- Function: carry a rubber firewall boot on a turning steering tube. The boot holds still; the tube turns one and a half turns each way and may slide through.
- Datum: the engine-side end face.
- Tube: 30 mm outside, painted steel, in silicone grease.
- Two rubber hubs of 34.7 mm bore sit on the outside, squeezed into the space from 2 to 22 mm.
- A snap ring of 35.6 mm bore and 2 mm thickness closes that space, its outer face at 24 mm. It has to be held against the rubber's push.
- A rubber lip seal is vulcanised to the end face, out to 39 mm diameter.
- Light radial load only, in engine-bay heat.
- Yearly need: 50,000.

The bush has to be slippery inside, rigid under clamped rubber and able to survive the curing of the lip. PA6 does all three; PP would soften at curing heat. It is injection moulded.

The bore is 30.4 mm at the engine end, 0.2 mm clear of the tube a side, and opens by 0.6 degrees of draft toward the other end so that the core pulls out. Twelve straight grooves, 0.4 mm deep, store grease and draw with the core.

Outside, the 35.5 mm barrel stretches the hubs by 0.4 mm a side. A 39 mm flange, 2 mm thick, stops them at one end and gives the lip its face. At the other end a barb 0.5 mm high has a long ramp for the ring to climb and a square shoulder at 24 mm to hold it. The barrel takes the clamping force, so it doesn't reach the tube.

The part in CadQuery (millimetres):

```python
"""Bush. Runs on the tube in silicone grease and carries the boot's two rubber hubs; its bore and grease grooves have draft.
Z points along the tube to the engine: the brief's datum, the engine-side end face, is at z = 45, the other end at z = 18"""

from math import radians, tan
import cadquery as cq

BUSH_BORE, BUSH_D, BUSH_FLANGE_D, BUSH_FROM, BUSH_NECK, BUSH_TO = 30.4, 35.5, 39, 18, 43, 45
GREASE_GROOVES = 12
BARB = 0.5
RING_Z = 21

r, bore, length = BUSH_D / 2, BUSH_BORE / 2, BUSH_TO - BUSH_FROM
draft = length * tan(radians(0.6))
neck_fillet = 0.8

bush = (
    cq.Workplane("XZ")
    .moveTo(bore + draft, BUSH_FROM)
    .lineTo(r - 0.2, BUSH_FROM)
    .lineTo(r + BARB, RING_Z - 0.8)
    .lineTo(r + BARB, RING_Z)
    .lineTo(r, RING_Z)
    .lineTo(r, BUSH_NECK - neck_fillet)
    .tangentArcPoint((neck_fillet, neck_fillet), relative=True)
    .lineTo(BUSH_FLANGE_D / 2, BUSH_NECK)
    .lineTo(BUSH_FLANGE_D / 2, BUSH_TO)
    .lineTo(bore, BUSH_TO)
    .close()
    .revolve(360, (0, 0, 0), (0, 1, 0))
)

groove = cq.Solid.makeCone(1 + draft, 1, length)
grooves = (
    cq.Workplane("XY", origin=(0, 0, BUSH_FROM))
    .polarArray(bore - 0.6, 0, 360, GREASE_GROOVES)
    .eachpoint(lambda loc: groove.moved(loc), useLocalCoordinates=True)
)

result = bush.cut(grooves)
```
